Design the fixed half of a folding tube joint for a small boat's frame. The same part serves beams, mast and motor arms, so we need 320 a year.

Zero is the centre of the parting face. The tube, 25 mm outside and 22 mm bore, starts 18 mm below it. Its 4.1 mm rivet holes are centred 13 mm from that end: on the pin's side in the mast, a quarter turn from it in beams and motor arms. The moving half has a blade 8 mm thick, rounded at 4 mm about a pin 3 mm across and 16 mm long. The pin lies 11 mm off the axis and 11 mm below the face. The joint must fold 90° toward the pin and stop there.

A locking collar with a 31.1 mm bore slides over the closed joint. Its end, bevelled at 45° out to 34 mm, seats 15 mm below the face. Cables of 6.8 and 4 mm run through together.

Locked, it takes 35 N m in any direction. Expect grit and water.

Most of this is round, so I turn it from 6061-T6 bar, mill the slot, drill it and anodise it.

A 31 mm barrel guides the collar with 0.1 mm of play. A 45° cone at its foot centres the collar, backed by a 34 mm shoulder. The spigot is 21.8 mm across and 28 mm long, for epoxy and a rivet. Its 16 mm bore passes both cables. It is the thinnest full section: 35 N m over 722 mm³ is 48 MPa.

The slot is 8.1 mm wide and 15.05 mm deep. That clears the blade's round end by 0.05 mm, and at 90° the blade's flat back lies on the slot's floor as the stop. The face's outer edge is rounded to 4 mm, so the other half can swing over it.

The pin presses into a 2.98 mm hole. A 5 mm recess on one side gives the drill a square start, as the barrel slopes by 45° there. The pin ends below the surface, clear of the collar.

CAD program (FreeCAD, mm):

```python
"""Fold fork. The standing half of a fold. Its edge is rounded, so that the other half swings over it."""

import FreeCAD as App
import Part
from FreeCAD import Vector

TUBE_D = 25
TUBE_WALL = 1.5
BOND_GAP = 0.2
RIVET_HOLE = 4.1
RIVET_EDGE = 13
SPIGOT_L = 28
BARREL_D, FOLD_BORE, FORK_BARREL, SHOULDER_D, FORK_L = 31, 16, 15, 34, 18
SEAT_CONE = (SHOULDER_D - BARREL_D) / 2
MOUTH_CHAMFER = 1
KNUCKLE_R = 4
SLOT_W = 8.1
FOLD_PIN_SEAT = 2.98
SPOT_FACE_D = 5
SPOT_FACE_X = 8.5
PIN_Y, PIN_DEPTH, BLADE_R = 11, 11, 4
SLOT_DEPTH = PIN_DEPTH + BLADE_R + 0.05  # at 90 degrees the blade's flat back lies on the slot's floor, 6 x 8 mm, below the collar's seat
X, Y, Z = Vector(1, 0, 0), Vector(0, 1, 0), Vector(0, 0, 1)


def half_section(*points):
    """The sketch of a round piece: corners (radius, z)."""
    corners = [Vector(r, 0, z) for r, z in points]
    return Part.Face(Part.makePolygon(corners + corners[:1]))


def spigot_d(tube_d):
    return tube_d - 2 * TUBE_WALL - BOND_GAP


def cross_holes(z):
    """Rivet holes both ways across a spigot; those left empty key the epoxy."""
    return [Part.makeCylinder(RIVET_HOLE / 2, TUBE_D, Vector(0, 0, z) - axis * (TUBE_D / 2), axis) for axis in (Y, X)]


FOLD_PIN_AT = Vector(0, PIN_Y, -PIN_DEPTH)

spigot, bore, end = spigot_d(TUBE_D) / 2, FOLD_BORE / 2, -FORK_L - SPIGOT_L
fork = half_section((bore + MOUTH_CHAMFER, 0), (BARREL_D / 2, 0), (BARREL_D / 2, SEAT_CONE - FORK_BARREL), (SHOULDER_D / 2, -FORK_BARREL), (SHOULDER_D / 2, -FORK_L),
                    (spigot, -FORK_L), (spigot, end + 1), (spigot - 1, end), (bore, end), (bore, -MOUTH_CHAMFER)).revolve(Vector(0, 0, 0), Z, 360)
top_edges = [e for e in fork.Edges if abs(e.CenterOfMass.z) < 1e-4]
fork = fork.makeFillet(KNUCKLE_R, [max(top_edges, key=lambda e: e.Length)])
fork = fork.cut(Part.makeBox(SLOT_W, BARREL_D, SLOT_DEPTH, Vector(-SLOT_W / 2, 0, -SLOT_DEPTH)))
fork = fork.cut(Part.makeCylinder(FOLD_PIN_SEAT / 2, BARREL_D, FOLD_PIN_AT - X * (BARREL_D / 2), X))
fork = fork.cut(Part.makeCylinder(SPOT_FACE_D / 2, BARREL_D, FOLD_PIN_AT + X * SPOT_FACE_X, X))
for hole in cross_holes(-FORK_L - RIVET_EDGE):
    fork = fork.cut(hole)

result = fork
Part.show(result)
```
